This gear drives a toy robot's axle, but has to let go when a child forces the wheels. Count from its inner face, along the axle, in mm.

A nylon pinion drives it: 9 teeth, module 0.4, 20° pressure angle, profile shift +0.3, shafts 6.2 apart. The steel axle is 2.5 across here, and the gear must be free to turn and slide on it. A coil spring, 3.6 outside, pushes on the inner face with 2 N.

On the other side a nylon hub is fixed to the axle, its flat face at 2.4. Six radial ridges stand 0.5 out of that face toward the gear, between radii 2.1 and 3.1, with 45° flanks and 0.3 wide crests. They must carry 3.4 mN m without slipping and give way by 12. Yearly quantity 200,000.

Gear and clutch half are one moulding: teeth round the rim, and six radial grooves in the outer face. The grooves share the ridges' 45° flanks but are 0.05 mm deeper, so the load sits on the flanks and the ridges centre the gear. Without friction they slip at 2 N × 2.6 mm = 5.2 mN m; friction lifts that to an estimated 6 to 12.

At 6.2 mm centres the 9-tooth pinion leaves 22 teeth of module 0.4. A shift of -0.3 balances the pinion's and keeps the centres standard.

Acetal slides well on both nylon neighbours and on steel. The bore is 2.6 mm on the 2.5 mm axle, so the gear can back off against the spring. It is 2.3 mm wide, which leaves 0.1 mm to the hub's face, so the flanks seat first. Grooves and teeth open the same way in the mould, and the gate is on the flat side, outside the spring's track.

CAD program (build123d, mm):

```python
"""Axle gear."""

import math
from build123d import *

PLAY = 0.1
ON_STEEL = 0.1
LEAD_IN = 0.3
SIDES = (1, -1)  # the two flanks of a tooth
UP = (Align.CENTER, Align.CENTER, Align.MIN)
WORM_MODULE, MODULE, PRESSURE, BACKLASH = 0.3, 0.4, 20, 0.06
WORM_WHEEL_TEETH, PINION_TEETH, AXLE_GEAR_TEETH, SHIFT = 28, 9, 22, 0.3
WORM_WHEEL_D = WORM_MODULE * WORM_WHEEL_TEETH
WORM_D = 3.6
MOTOR_Y = -2.4
AXLE_Y, AXLE_Z = 8, 6.7  # well behind the centre of mass
CENTRES = MODULE * (PINION_TEETH + AXLE_GEAR_TEETH) / 2  # the teeth keep a contact ratio over 1 until their shafts part by 0.18
IDLER_Y = MOTOR_Y + (WORM_WHEEL_D + WORM_D) / 2
IDLER_Z = AXLE_Z + math.sqrt(CENTRES**2 - (AXLE_Y - IDLER_Y) ** 2)
SEAT_D, SEAT_X = 2.5, (-1.3, 7.2)  # the axle's thick middle: the clutch hub stops on its outer end
AXLE_GEAR_X, AXLE_GEAR_W = 4.8, 2.3
RIDGES, RIDGE_R, RIDGE_H, RIDGE_LAND = 6, (2.1, 3.1), 0.5, 0.3


def across(x):
    """A plane square to X; sketches on it are drawn in y and z."""
    return Plane.YZ.offset(x)


def polar(r, angle):
    return r * math.cos(math.radians(angle)), r * math.sin(math.radians(angle))


def lead_in(d, z, way, size=LEAD_IN):
    """The chamfer at the mouth z of a bore on Z that runs on that way."""
    return Solid.make_cone(d / 2 + size, d / 2 - 0.05, size + 0.05, Plane((0, 0, z), z_dir=(0, 0, way)))


def gear_outline(module, teeth, shift=0.0, turn=0.0):
    """Involute teeth; the middle of the first lies at the angle turn."""
    pitch = module * teeth / 2
    base = pitch * math.cos(math.radians(PRESSURE))
    root, tip = pitch + module * (shift - 1.25), pitch + module * (1 + shift)
    involute = lambda r: math.tan(math.acos(base / r)) - math.acos(base / r)
    thick = module * (math.pi / 2 + 2 * shift * math.tan(math.radians(PRESSURE))) - BACKLASH / 2
    half = lambda r: math.degrees(thick / (2 * pitch) + involute(pitch) - involute(max(r, base)))
    start = max(base, root)
    radii = [start + (tip - start) * f for f in (0, 0.2, 0.55, 1)]
    with BuildSketch() as gear:
        with BuildLine():
            for k in range(teeth):
                mid, step = turn + 360 * k / teeth, 360 / teeth
                for way in SIDES:
                    Spline(*[polar(r, mid + way * half(r)) for r in radii])
                    if start > root:
                        Line(polar(root, mid + way * half(root)), polar(start, mid + way * half(start)))
                ThreePointArc(polar(tip, mid - half(tip)), polar(tip, mid), polar(tip, mid + half(tip)))
                ThreePointArc(polar(root, mid + half(root)), polar(root, mid + step / 2), polar(root, mid + step - half(root)))
        make_face()
    return gear.sketch


def ridges(grow=0.0):
    """The clutch's ridges, which hang under z = 0 with flanks at 45 degrees."""
    high, land = RIDGE_H + grow, RIDGE_LAND / 2 - grow
    with BuildPart() as ridge:
        with BuildSketch(across(RIDGE_R[0] - 2 * grow)):
            Polygon((-land - high, 0), (-land, -high), (land, -high), (land + high, 0), align=None)
        extrude(amount=RIDGE_R[1] - RIDGE_R[0] + 4 * grow)
    return [Rot(0, 0, 360 * k / RIDGES) * ridge.part for k in range(RIDGES)]


line = math.degrees(math.atan2(AXLE_Z - IDLER_Z, AXLE_Y - IDLER_Y))
mesh = line + 180 + line * PINION_TEETH / AXLE_GEAR_TEETH + 180 / AXLE_GEAR_TEETH
with BuildPart() as gear:
    extrude(gear_outline(MODULE, AXLE_GEAR_TEETH, -SHIFT, mesh), amount=AXLE_GEAR_W, dir=(0, 0, 1))
    add([Pos(0, 0, SEAT_X[1] - AXLE_GEAR_X) * groove for groove in ridges(PLAY / 2)], mode=Mode.SUBTRACT)
    Cylinder((SEAT_D + ON_STEEL) / 2, AXLE_GEAR_W, align=UP, mode=Mode.SUBTRACT)
    add(lead_in(SEAT_D + ON_STEEL, 0, 1, 0.15), mode=Mode.SUBTRACT)

result = gear.part
```
